- Connects a wafer lift to the stage flange on a vacuum chamber's roof and carries it.
- Datum: the stage flange's underside on the lift's axis, z up.
- Stage flange: aluminium, 12 thick. Its hole is 25.2 across with two flats 22.1 apart, facing ±x, and corners rounded 2.5, up to z 9; above that it is round, 25.4. An O-ring groove in its top face reaches from 27.2 to 33.8 across.
- Under the flange there is room 44 across down to z -11.
- Lift: a CF40 face at z 56, with six M6 threads on 58.7, one of them toward +x. The 2 mm copper gasket keeps the faces 0.7 apart until the screws press the knife edges into it.
- A 14 mm shaft turns inside and needs at least 1 mm all round.
- The lift must keep its angle to the flange within 1°.
- Someone may push the lift sideways with 100 N at z 220.
- Inside 5e-7 mbar, outside air. 30 a year.

A copper gasket needs a steel knife edge at the top, while the aluminium flange below seals with rubber. I turn both ends in one piece from 304L bar, so there is no weld to leak.

The top is a CF40 flange, 70 x 12.7, with its knife on 41.9 and six 6.7 holes. A collar of 36 covers the O-ring groove, which ends at 33.8.

The foot, 25 across, passes through the flange and ends at z -10. Its M25 x 1.5 thread takes a lock nut from below. Two flats, 22 apart, fit the hole's flats with 0.05 on each side and hold the neck's angle to about half a degree. Their edges need a 0.2 chamfer, as sharp ones foul the hole's rounded corners by 0.01. The 6.7 holes let the lift turn another 0.7° on its M6 screws, which makes 1.2° against the 1° allowed. So the lift must be lined up with the flats to 0.4° before those screws are tightened.

The bore of 17 leaves the shaft 1.5 mm all round.

A push of 100 N acts 208 mm above the collar. Even if the foot took all of it in bending, 20,800 N·mm / 850 mm³ = 24.5 MPa, far below the steel's yield.

The model, in CadQuery:

```python
"""Stage neck."""

from math import radians, tan
import cadquery as cq

CF_D = 70
CF_T = 12.7
CF_WALL = 48.3
CF_KNIFE = 41.9
CF_TIP, CF_FLOOR, CF_SLOPE = 0.65, 1.2, 20
STAGE_T = 12
NECK_TOP = 55.3
NECK_HOLE, NECK_FLATS, NECK_KEY_H = 25.2, 22, 9  # two flats key the neck, and with it the lift, to the flange

under = NECK_TOP - CF_T
root = CF_TIP + (CF_WALL - CF_KNIFE) / 2 * tan(radians(CF_SLOPE))

# (diameter, height) points
profile = [
    (17, -10),
    (23, -10),
    (25, -9),
    (25, STAGE_T),
    (36, STAGE_T),
    (36, STAGE_T + 11),
    (30, STAGE_T + 11),
    (30, under),
    (CF_D, under),
    (CF_D, NECK_TOP),
    # The CF40 recess in the top face
    (CF_WALL, NECK_TOP),
    (CF_WALL, NECK_TOP - root),
    (CF_KNIFE, NECK_TOP - CF_TIP),
    (CF_KNIFE - 0.3, NECK_TOP - CF_FLOOR),
    (17, NECK_TOP - CF_FLOOR),
]

neck = (
    cq.Workplane("XZ")
    .polyline([(d / 2, z) for d, z in profile])
    .close()
    .revolve(360, (0, 0, 0), (0, 1, 0))
)

flats = (
    cq.Workplane("XY", origin=(0, 0, -10))
    .rarray(NECK_FLATS / 2 + NECK_HOLE, 1, 2, 1)
    .rect(NECK_HOLE - NECK_FLATS / 2, 16)
    .extrude(NECK_KEY_H + 1 + 10)
)
neck = neck.cut(flats)

screws = (
    cq.Workplane("XY", origin=(0, 0, under))
    .polarArray(58.7 / 2, 0, 360, 6)
    .circle(6.7 / 2)
    .extrude(CF_T)
)
neck = neck.cut(screws)

result = neck
```
